Four curved bumpers protect the propellers of an indoor quadcopter, and gaps are left between them on each side. Design the strip that bridges a gap. The same strip is used at two levels, so 12,000 are needed a year.

Put the origin midway between the two posts it joins, with y pointing away from the aircraft. The posts are at x = ±49.8 and take M3 screws; at each one the strip laps flat on a bumper's end, 11 mm across. The bumpers stand 11 mm further out than the posts, and the strip must stay behind that line so that they meet a wall first.

The propellers turn about x = ±83.5, y = -83.4 with 62 mm radius. In a knock the bumpers bend, and the posts move a few millimetres toward or away from each other. Spectators should be able to see through it.

At 12,000 a year a flat strip justifies its own die, so I cut it from 2 mm clear polycarbonate in one stroke.

The strip is an arc that bows 14 mm toward the aircraft. A straight strap would act as a stiff tie when the posts move apart: it takes about 450 N to stretch it by 1 mm, so it would pull the blow into the next bumper. The arc flexes in its own plane instead, at about 30 N for each millimetre. When the posts move together the arc gains little, since a straight strap this thin would buckle up or down at 60 N or less. Bowing inward also keeps it well behind the line of the bumpers.

It stays clear of the blades: the closest point is at the posts, 90 mm from the rotor's axis, where the boss leaves 90 - 5.5 - 62 = 22.5 mm.

The band is 9.5 mm wide and swells to 11 mm round each 3.4 mm hole, leaving 3.8 mm of material beside the screw. Radii of 6 mm blend the bosses in, so there is no sharp corner to start a crack. Either face can go up, but the strip must be fitted with its bow inward; the other way it would stand out past the bumpers.

The part in build123d (millimetres):

```python
"""Guard link."""

import math
from build123d import *

MOTOR_XY = 83.5
CLEAR_T = 2
M3_CUT = 3.4
LOBE_R, LOBE_SWEEP, BAND = 90, 67, 9.5
BOSS_D = 11
WAIST_Y = 153
SIDE_POST_X = MOTOR_XY + LOBE_R * math.cos(math.radians(45 + LOBE_SWEEP))
SIDE_POST_Y = MOTOR_XY + LOBE_R * math.sin(math.radians(45 + LOBE_SWEEP))


def kinks(sketch):
    """The vertices at which an outline changes its direction abruptly."""
    ends = [(e @ t, e % t) for e in sketch.edges() for t in (0, 1)]
    ways = lambda v: [way for at, way in ends if (at - Vector(v)).length < 1e-4]
    return [v for v in sketch.vertices() if abs(ways(v)[0].dot(ways(v)[1])) < 0.9999]


def band(start, middle, end, bosses):
    """A strip of the guard along an arc, swelling to a boss at each end."""
    with BuildSketch() as strip:
        SlotArc(Edge.make_three_point_arc(start, middle, end), BAND)
        with Locations(*bosses):
            Circle(BOSS_D / 2)
        fillet(kinks(strip.sketch_local), 6)
    return strip.sketch


ends = [(-SIDE_POST_X, 0), (SIDE_POST_X, 0)]
waist = band(ends[0], (0, WAIST_Y - SIDE_POST_Y), ends[1], ends)
with BuildPart() as link:
    extrude(waist, amount=CLEAR_T, dir=(0, 0, 1))
    with Locations(*ends):
        Hole(M3_CUT / 2)

result = link.part
```
